The rod of an air cylinder ends in an M6x1 thread that must reach the customer without dents.

- A nut, 10 mm across flats, is already run down on the rod. From its outer face, 11.3 mm of thread stands free, ending in a 0.7 mm chamfer.
- Cover all of that free length, tip included.
- It goes on with a straight push at the end of assembly, and comes off by hand before use, without tools.
- It must stay on through packing and transport, and leave no glue or residue on the thread.
- It is thrown away after one use, so it must be very cheap. 50,000 a year.

A soft cap that grips the thread's crests needs neither glue nor a thread of its own. TPE does this and moulds quickly over a plain core pin.

The bore is 6.3 mm across just inside its chamfered mouth, so it finds the 6 mm thread easily. It tapers to 5.6 mm and stays at that size for its last 4.5 mm. There the crests bite 0.2 mm into each side, enough to hold in transport yet still pull off by hand.

The bore is 11.9 mm deep, which leaves 0.6 mm beyond the rod's tip when the mouth meets the nut. The top is 1.3 mm thick, about the same as the walls, so the cap cools evenly. The outside tapers from 9 to 8.6 mm to leave the mould, and its top edge is rounded. The gate is in the middle of the top, away from the bore.

CAD program (CadQuery, mm):

```python
"""Thread protector."""

import cadquery as cq

LEAD_IN = 0.3  # chamfer at the mouths of bores
PROTECTOR_D, PROTECTOR_TIP_D, PROTECTOR_L, PROTECTOR_R = 9, 8.6, 13.2, 0.7
PROTECTOR_MOUTH, PROTECTOR_TOP = 6.3, 1.3
GRIP_D, GRIP_L = 5.6, 4.5  # the thread's crests bite into the end of its soft bore


def round_piece(outline):
    """A round piece, from the (radius, z) corners of its half section."""
    return cq.Workplane("XZ").polyline(outline).close().revolve(360, (0, 0, 0), (0, 1, 0))


r, depth = PROTECTOR_MOUTH / 2, PROTECTOR_L - PROTECTOR_TOP
bore = round_piece([(0, 0), (r + LEAD_IN, 0), (r, LEAD_IN), (GRIP_D / 2, depth - GRIP_L), (GRIP_D / 2, depth), (0, depth)])
protector = (
    round_piece([(0, 0), (PROTECTOR_D / 2, 0), (PROTECTOR_TIP_D / 2, PROTECTOR_L), (0, PROTECTOR_L)])
    .edges(">Z")
    .fillet(PROTECTOR_R)
    .cut(bore)
)

result = protector
```
